A drone's landing strut needs a foot that fixes its top under the frame's flat lower plate. The strut is a 16 mm tube that leans outward by 20 degrees, square to the skid's direction. Its axis meets the plate's underside at the datum, and its end stops 12 mm short of that point. An M4 bolt crosses it 14 mm from the end, parallel to the skid. Two vertical M4 screws come down through the plate, 15.5 mm either side of the datum along the skid's direction. In a hard landing the ground pushes up with 126 N at the skid, 346 mm down the strut. Plan for 1,200 a year, used in spray and mud.

The lean turns the landing load into a moment at the plate: 126 N x 118 mm = 15 N m. The fitting answers it with a broad slanted face, 42 mm long and 23 mm across. Prying over half that width, 11.7 mm, the two screws share 1.3 kN, about 640 N each.

Their M4 threads are cut straight into the flange, square to the slanted face, so no nuts are needed under the plate. The flange is 9 mm thick along the strut's axis at its middle.

The strut enters a 16.15 mm bore 28 mm deep. Its barrel is 22 mm square with rounded corners and leaves 2.9 mm of wall, with flats for the cross bolt's head and nut.

The piece is milled from 6061: barrel and flange along the strut's axis, then the slanted face and threads on an angle plate. That keeps the 20 degrees in one part, and the tube can be cut square.

CAD program (build123d, mm):

```python
"""Leg socket. Its slanted face bears on the lower plate, at the origin."""

import math
from build123d import *

ARM_Z = 360
LEAD_IN = 0.5
SHEET, BAY = 2, 36
FLOOR_Z = ARM_Z - BAY / 2
BELLY_Z = FLOOR_Z - SHEET
LEG_LEAN = 20
FOAM_D = 29
LEG_D = 16
BARREL = 22
BARREL_R = 7
BOLT_HOLE = 4.3
SKID_Z = FOAM_D / 2
LEG_REACH = (BELLY_Z - SKID_Z) / math.cos(math.radians(LEG_LEAN))
STRUT_END, STRUT_GRIP, STRUT_BOLT = 12, 28, 14  # from the skid's axis and from the plate; a bolt from each end
STRUT_L = round(LEG_REACH - 2 * STRUT_END, 1)
SOCKET_W, SOCKET_R, SOCKET_T, SOCKET_SCREW_X = 42, 10, 9, 15.5


def polar(r, angle, across=0):
    """The point r out along that angle, and across it to the left."""
    c, s = math.cos(math.radians(angle)), math.sin(math.radians(angle))
    return (r * c - across * s, r * s + across * c)


def half_section(points):
    """A turned piece's section from (radius, z) points."""
    with BuildSketch(Plane.XZ, mode=Mode.PRIVATE) as section:
        Polygon(*points, align=None)
    return section.sketch


def turned(points):
    with BuildPart() as piece:
        revolve(half_section(points), Axis.Z)
    return piece.part


def drill_point(d):
    return d / 2 * math.tan(math.radians(20))


def bore(d, depth, at, way, lead=0.0, point=False):
    """The room of a hole that enters at a point along a way, with its lead-in and the drill's point."""
    r = d / 2
    mouth = [(r + lead, 0), (r, lead)] if lead else [(r, 0)]
    return Plane(at, z_dir=way).location * turned([(0, 0), *mouth, (r, depth), (0, depth + drill_point(d) * point)])


LEG_BORE = LEG_D + 0.15
UPRIGHT = (0, *polar(1, 90 + LEG_LEAN))  # straight up, as a strut sees it
SOCKET_FLOOR = STRUT_END + STRUT_L - LEG_REACH

mouth = SOCKET_FLOOR - STRUT_GRIP
with BuildPart() as socket:
    with BuildSketch(Plane.XY.offset(-SOCKET_T)):
        RectangleRounded(SOCKET_W, BARREL, SOCKET_R)
    extrude(amount=2 * SOCKET_T)
    split(bisect_by=Plane((0, 0, 0), z_dir=UPRIGHT), keep=Keep.BOTTOM)
    with BuildSketch(Plane.XY.offset(mouth)):
        RectangleRounded(BARREL, BARREL, BARREL_R)
    extrude(amount=-SOCKET_T - mouth)
    add([bore(LEG_BORE, STRUT_GRIP, (0, 0, mouth), (0, 0, 1), LEAD_IN), bore(BOLT_HOLE, BARREL, (-BARREL / 2, 0, SOCKET_FLOOR - STRUT_BOLT), (1, 0, 0)),
         *[bore(4, SOCKET_T + 2, (s * SOCKET_SCREW_X, 0, 0), -Vector(UPRIGHT)) for s in (-1, 1)]], mode=Mode.SUBTRACT)

result = socket.part
```
